A 6 mm stainless wire with threaded M6 ends runs between two columns of a crane frame and carries sliding loops of hose and cable. Each column needs a bracket to anchor one end. The wire passes 34.2 mm outside the column's flat side face, which is 101.6 mm wide, and runs parallel to that face. Its nut bears on the bracket from the far side. To keep the sag small the wire is tightened to about 1 kN. Indoors, 1,000 pieces a year.

The pull acts square to the bracket, 34.2 mm from the column, so thickness matters most. The root sees 1,000 × 34.2 = 34,200 N mm.

I use S235 plate 9.53 mm thick and 40 mm high. Its 3 mm corners leave 34 mm of that height at the column, so the section modulus there is 34 × 9.53² / 6 = 515 mm³, and the stress is 66 MPa. A 5 mm plate would reach 241 MPa, just past yield.

The plate stands 54 mm out from the column, which leaves 20 mm from the hole's centre to the free end and to each long edge, ample for an M6 nut. The 6.6 mm hole lets the threaded end through. It is drilled, because it is narrower than the plate is thick. The outline is laser cut with 3 mm corners, and the straight inner edge is welded to the column before coating.

The part in FreeCAD (millimetres):

```python
"""Wire bracket, lying flat on z = 0 with its middle at the origin. The edge at x = 27 is welded to the column; the wire's hole is at x = -7.2."""

import FreeCAD as App
import Part
from FreeCAD import Vector

CLEAR = {3: 3.4, 4: 4.5, 5: 5.5, 6: 6.6, 8: 9, 10: 11, 12: 13}
PLATE = 9.53
COLUMN_X = (-1050, 1650)
COLUMN = 101.6
FESTOON_D = 6
SIDE_WIRE_X = -1135
WIRE_BRACKET = (54, 40)


def flat_plate(size, thickness, corner, *patterns):
    """A cut plate on z = 0 with patterns of holes (spots, diameter)."""
    length, width = size
    plate = Part.makeBox(length, width, thickness, Vector(-length / 2, -width / 2, 0))
    plate = plate.makeFillet(corner, [e for e in plate.Edges if e.BoundBox.ZLength > thickness / 2])
    for spots, d in patterns:
        for x, y in spots:
            plate = plate.cut(Part.makeCylinder(d / 2, thickness, Vector(x, y, 0)))
    return plate


result = flat_plate(WIRE_BRACKET, PLATE, 3, ([(SIDE_WIRE_X - COLUMN_X[0] + (COLUMN + WIRE_BRACKET[0]) / 2, 0)], CLEAR[FESTOON_D]))
Part.show(result)
```
